- **Job:** fixes a small servo-driven camera head to a vehicle and holds the horn that the head turns against.
- **Datum:** pan axis = z; vehicle surface = z 0; x forward.
- **Vehicle:** four M2 screws from above, on 31 x 27 mm (x, y), centred at x 4.2.
- **Horn:** acetal, 1.5 mm thick, underside at z 3.4. Arms reach ±9.6 mm along x (6.6 mm wide at the middle, 5 at the tips) and ±8.2 mm along y (4 wide). The 7 mm hub rises to z 7.6.
- **Horn screws:** four, 1.4 x 3 mm, from below, 6.6 mm from the axis, one per arm. Heads 2.7 mm.
- **Shaft screw:** on the axis, from below, head 4 mm.
- **Turning above:** servo nose within radius 8.9 mm down to z 8.1; servo case above z 12.1.
- **Load:** 0.18 N m about z, either way, or tipping the horn about any level axis; head weight 0.5 N.
- Damp outdoor air. 100,000 a year.

The horn must pass 0.18 N m into the base without relying on 1.4 mm screws. It lies in a ribbed cross channel with 0.15 mm of room a side, and eight crush beads stand 0.05 mm into its flanks. Four work in each direction, at 0.18 / (2 × (0.0084 + 0.0058)) = 6.3 N each. The screw holes are 1.7 mm, so the screws only hold the horn down. If one took the whole tipping moment, it would carry 0.18 / (0.0066 + 0.0082) = 12 N. Their heads bear on 1.3 mm of wall, which leaves thread through the full 1.5 mm of horn.

The channel's ribs run into a ring of 23 mm outside diameter that ties their ends together. It stops at z 10.8, 1.3 mm under the servo case.

PA6 is tough enough for the beads to crush without cracking. At 100,000 a year it is injection moulded, and every feature draws along z, so the mould needs no slides.

The model, in CadQuery:

```python
"""Base."""

import math
import cadquery as cq

DRAFT, FINE_DRAFT, SHUT_DRAFT = 1, 0.6, 3  # walls; seats and bores; faces beside which steel shuts on steel
EDGE_R, ROOT_R, LEAD_IN = 0.4, 0.5, 0.3
MARK_DEPTH = 0.1
BEAD_R, CRUSH = 0.4, 0.05  # crush beads, and how far each stands into what it grips
HORN_SCREW = (1.4, 3)
HORN_SCREW_TIP = 0.2
SMALL_CLEAR_D, SMALL_HEAD_ROOM_D = 1.7, 3  # wider than a horn can move in its pocket: its screws only hold it down
HORN_T = 1.5
HORN_FIRST = 4.6
HORN_PITCH = 2
HORN_HOLES = [HORN_FIRST + k * HORN_PITCH for k in range(5)]
CROSS_LONG = 9.6
CROSS_ROOT_W = 6.6
CROSS_TIP_W = 5
CROSS_SHORT_W = 4
HORN_PLAY = 0.15
HORN_SEAT = HORN_SCREW[1] - HORN_T - HORN_SCREW_TIP  # wall under the head of each horn screw
BASE_L, BASE_W, BASE_H, BASE_R, BASE_OFFSET = 37, 33, 3, 3, 4.2
BASE_HOLLOW, BASE_RIM, BASE_PAD_R = 0.7, 1.2, 3
BASE_HOLES, BASE_HOLE_D, BASE_SINK_D, BASE_SINK = (31, 27), 2.4, 4.2, 1.4  # for M2 screws
RING_D, RING_WALL, RING_TOP = 23, 1.1, 10.8
POCKET_Z, POCKET_RIB_T, POCKET_RIB_TOP, POCKET_R = 3.4, 1, 6, 1.8
LONG_BEAD_X, SHORT_BEAD_Y = 8.4, 5.8
ACCESS_D, BASE_MARK_D, BASE_MARK_R = 5.4, 2.4, 8
CROSS_SEAT_Z = POCKET_Z - HORN_SEAT


def slope(degrees):
    return math.tan(math.radians(degrees))


def polar(radius, degrees, centre=(0, 0)):
    return (centre[0] + radius * math.cos(math.radians(degrees)), centre[1] + radius * math.sin(math.radians(degrees)))


def at(places, tool):
    """A copy of the tool at each place."""
    return cq.Workplane("XY").pushPoints(places).eachpoint(lambda loc: tool.moved(loc))


def core_pin(body, places, d, depth, from_far=False, draft=FINE_DRAFT):
    """Cuts a drafted hole along z from each place. It is d across at the pin's tip; the pin enters at the place, or from the far end."""
    radii = (d / 2 + depth * slope(draft), d / 2)
    return body.cut(at(places, cq.Solid.makeCone(*(radii[::-1] if from_far else radii), depth)))


def bead(height):
    """A drafted crush bead that stands on z = 0, with a lead-in at its top."""
    ramp = height - 2 * LEAD_IN
    return (
        cq.Workplane("XZ")
        .polyline([(0, 0), (BEAD_R, 0), (BEAD_R - ramp * slope(FINE_DRAFT), ramp), (BEAD_R / 4, height), (0, height)])
        .close()
        .revolve(360, (0, 0, 0), (0, 1, 0))
        .val()
    )


def cross(long, tip, short, shoulder, end, radius):
    """A cross with arms along x and y, its four inner corners rounded."""
    right = [(short, -end), (short, -shoulder), (long, -tip), (long, tip), (short, shoulder), (short, end)]
    corners = right + [(-x, -y) for x, y in right]
    inner = cq.selectors.BoxSelector((-short - 0.1, -shoulder - 0.1, -1), (short + 0.1, shoulder + 0.1, 1))
    return cq.Sketch().polygon(corners + corners[:1]).vertices(inner).fillet(radius).reset()


def cross_channel(grow):
    """The cross that the trimmed horn lies in, run out past the ring and grown all round."""
    reach = RING_D / 2 + 1 + grow
    root, tip = CROSS_ROOT_W / 2 + grow, (CROSS_ROOT_W - (CROSS_ROOT_W - CROSS_TIP_W) * reach / CROSS_LONG) / 2 + grow
    short = CROSS_SHORT_W / 2 + grow
    shoulder = root - (root - tip) * short / reach
    return cross(reach, tip, short, shoulder, reach, POCKET_R + POCKET_RIB_T - grow)


def cross_screw_places():
    return [polar(HORN_HOLES[1], 90 * k) for k in range(4)]


def cross_bead_places():
    """One bead at each flank of the horn's four arms."""
    flank = (CROSS_ROOT_W - (CROSS_ROOT_W - CROSS_TIP_W) * LONG_BEAD_X / CROSS_LONG) / 2
    pair = [(LONG_BEAD_X, flank + BEAD_R - CRUSH), (CROSS_SHORT_W / 2 + BEAD_R - CRUSH, SHORT_BEAD_Y)]
    return [(i * x, j * y, POCKET_Z) for x, y in pair for i in (-1, 1) for j in (-1, 1)]


base = (
    cq.Workplane("XY", origin=(BASE_OFFSET, 0, 0))
    .placeSketch(cq.Sketch().rect(BASE_L, BASE_W).vertices().fillet(BASE_R).reset())
    .extrude(BASE_H, taper=DRAFT)
    .faces(">Z")
    .edges()
    .fillet(EDGE_R)
)

# shallow hollow underneath, inside a rim and four pads
half_l, half_w = BASE_L / 2 - BASE_RIM, BASE_W / 2 - BASE_RIM
pad_x, pad_y = BASE_HOLES[0] / 2 - BASE_PAD_R, BASE_HOLES[1] / 2 - BASE_PAD_R
hollow = (
    cq.Workplane("XY", origin=(BASE_OFFSET, 0, 0))
    .placeSketch(cross(half_l, pad_y, pad_x, pad_y, half_w, BASE_PAD_R))
    .extrude(BASE_HOLLOW, taper=SHUT_DRAFT)
)
base = base.cut(hollow)

# ring
ring_r, lean = RING_D / 2, (RING_TOP - BASE_H) * slope(DRAFT)
inner = ring_r - RING_WALL
wall = (
    cq.Sketch()
    .polygon([
        (inner - 1, BASE_H), (inner - 1, BASE_H - 1), (ring_r + 1, BASE_H - 1), (ring_r + 1, BASE_H), (ring_r, BASE_H),
        (ring_r - lean, RING_TOP), (inner + lean, RING_TOP), (inner, BASE_H), (inner - 1, BASE_H),
    ])
    .vertices(cq.selectors.BoxSelector((inner - 0.5, BASE_H - 0.5, -1), (ring_r + 0.5, BASE_H + 0.5, 1)))
    .fillet(ROOT_R)
    .reset()
    .vertices(">Y")
    .fillet(EDGE_R / 2)
    .reset()
)
base = base.union(cq.Workplane("XZ").placeSketch(wall).revolve(360, (0, 0, 0), (0, 1, 0)))

# ribbed pocket whose beads grip the horn and take its torque
deep = POCKET_RIB_TOP - POCKET_Z
ribs = (
    cq.Workplane("XY", origin=(0, 0, BASE_H))
    .placeSketch(cross_channel(HORN_PLAY + POCKET_RIB_T))
    .extrude(POCKET_RIB_TOP - BASE_H, taper=DRAFT)
)
channel = (
    cq.Workplane("XY", origin=(0, 0, POCKET_RIB_TOP))
    .placeSketch(cross_channel(HORN_PLAY + deep * slope(DRAFT)))
    .extrude(-deep, taper=DRAFT)
)
pocket = cq.Workplane("XY", origin=(0, 0, BASE_H - 1)).circle(RING_D).extrude(1).union(ribs)
foot = pocket.faces("|Z").faces(">Z[1]").val().innerWires()[0]
pocket = pocket.newObject(foot.Edges()).fillet(LEAD_IN).cut(channel)
mouth = pocket.faces(">Z").val().innerWires()[0]
pocket = pocket.newObject(mouth.Edges()).chamfer(LEAD_IN)
pocket = pocket.intersect(cq.Workplane("XY").circle(ring_r - RING_WALL / 2).extrude(RING_TOP))
base = base.union(pocket)
base = base.union(at(cross_bead_places(), bead(deep - LEAD_IN - EDGE_R)))
marks = [(*polar(BASE_MARK_R, 45 + 90 * k), BASE_H - MARK_DEPTH) for k in range(4)]
base = core_pin(base, marks, BASE_MARK_D, MARK_DEPTH, from_far=True, draft=SHUT_DRAFT)

# holes: shaft screw, horn screws from below, mounting screws from above
base = core_pin(base, [(0, 0)], ACCESS_D, POCKET_Z, draft=DRAFT)
base = core_pin(base, cross_screw_places(), SMALL_CLEAR_D, POCKET_Z)
base = core_pin(base, cross_screw_places(), SMALL_HEAD_ROOM_D, CROSS_SEAT_Z, draft=DRAFT)
mounts = [(BASE_OFFSET + i * BASE_HOLES[0] / 2, j * BASE_HOLES[1] / 2) for i in (-1, 1) for j in (-1, 1)]
base = core_pin(base, mounts, BASE_HOLE_D, BASE_H - BASE_SINK, draft=DRAFT)
sinks = [(x, y, BASE_H - BASE_SINK) for x, y in mounts]
base = core_pin(base, sinks, BASE_SINK_D, BASE_SINK, from_far=True, draft=DRAFT)

result = base
```
